The last link of a drag chain must travel with a gantry's vertical slide. Design the arm that holds it. Zero is the top end of the slide's profile, at its flat back.

The back is 42 wide. M4 threads can go through its 8 mm floor on the centre line, except at 29 and 39 below zero, where other screws sit. From 61.5 below, a plate covers it.

The chain lies crosswise behind the slide. Its end piece rests 3 above zero and covers 50 to 78 behind the back. Two M3 holes in it lie one behind the other, 57.5 and 70.5 from the back. To one side the first link hinges, and its rounded end comes within 11.5 of the line through those holes. It must swing freely.

Allow 50 N from a hand at the far end. One per machine, 400 a year.

The chain end lies flat and the slide's back stands upright, so one bend joins them. The blank is laser-cut from 4 mm 5052-H32, which takes the 6 mm inside radius without cracking and keeps the moving weight low.

The arm reaches 78 mm back, under the full width of the chain end. It starts as wide as the slide, 42, and tapers to 22 before the chain begins. Its edge is then 11 from the holes' line, 0.5 clear of the swinging link.

The leg drops 57 mm and ends above the plate. Its two M4 holes land 20 and 47 below the profile's end, on either side of the occupied threads. A hand's 50 N bends the leg with 3.9 N m, about 39 N/mm² through the upper hole, which is low for this alloy.

The chain's holes are drilled after bending, measured from the bent leg, so the bend's tolerance doesn't change the chain's distance from the slide. An error of 1° in the bend still lifts or lowers the chain end by 1.1 mm, which the hinged links follow.

The part in build123d (millimetres):

```python
"""X chain bracket. Screwed to the back of the Z profile; its arm carries the chain's moving end.
Zero is the arm's top face, 3 above the profile's top end, at the profile's back."""

from build123d import *

MODULE_W = 42
CLEAR = {3: 3.4, 4: 4.5, 5: 5.5}
SIDE_SLOT_H = 10
CARRIAGE_L = 54
CARRIAGE_TOP = 68
Y_AT = 217
FOOT_L = 70
UPRIGHT_T = 18
BEAM_BACK = Y_AT - CARRIAGE_L / 2 + FOOT_L - UPRIGHT_T
SADDLE_T = 6
SLIDE_BACK = BEAM_BACK - CARRIAGE_TOP - SADDLE_T
CHAIN_W = 28
END_PAIR_SPAN = 13
BEAM_SLOT_Y = BEAM_BACK - SIDE_SLOT_H
ARM_T, ARM_R, ARM_L = 4, 6, BEAM_SLOT_Y + CHAIN_W / 2 - SLIDE_BACK
ARM_TIP_W, ARM_SHOULDER = 22, 30  # it narrows to pass the last link
ARM_DROP, ARM_SCREWS = 57, (23, 50)  # below its top
CORNER_R = 1.5
UP = Rot(-90, 0, 0)
ARM_CHAIN_HOLES = [BEAM_SLOT_Y - SLIDE_BACK + side * END_PAIR_SPAN / 2 for side in (-1, 1)]
ARM_EDGE = [(MODULE_W / 2, 0), (MODULE_W / 2, ARM_SHOULDER), (ARM_TIP_W / 2, ARM_L - CHAIN_W), (ARM_TIP_W / 2, ARM_L)]

with BuildPart() as bracket:
    with BuildSketch(Plane.YZ) as bent:
        Rectangle(ARM_L, ARM_T, align=(Align.MIN, Align.MAX))
        Rectangle(ARM_T, ARM_DROP, align=(Align.MIN, Align.MAX))
        fillet(bent.vertices().sort_by_distance((0, 0, 0))[0], ARM_R + ARM_T)
        fillet(bent.vertices().sort_by_distance((ARM_T, -ARM_T, 0))[0], ARM_R)
    extrude(amount=MODULE_W / 2, both=True)
    with BuildSketch():
        Polygon(*ARM_EDGE, *[(-x, y) for x, y in ARM_EDGE[::-1]], align=None)
    extrude(amount=-ARM_DROP, mode=Mode.INTERSECT)
    fillet(bracket.edges().filter_by(Axis.Z).group_by(Axis.Y)[-1] + bracket.edges().filter_by(Axis.Y).group_by(Axis.Z)[0], CORNER_R)
    with Locations(*[Pos(0, 0, -h) * UP for h in ARM_SCREWS]):
        Hole(CLEAR[4] / 2)
    with Locations(*[(0, y) for y in ARM_CHAIN_HOLES]):
        Hole(CLEAR[3] / 2)

result = bracket.part
```
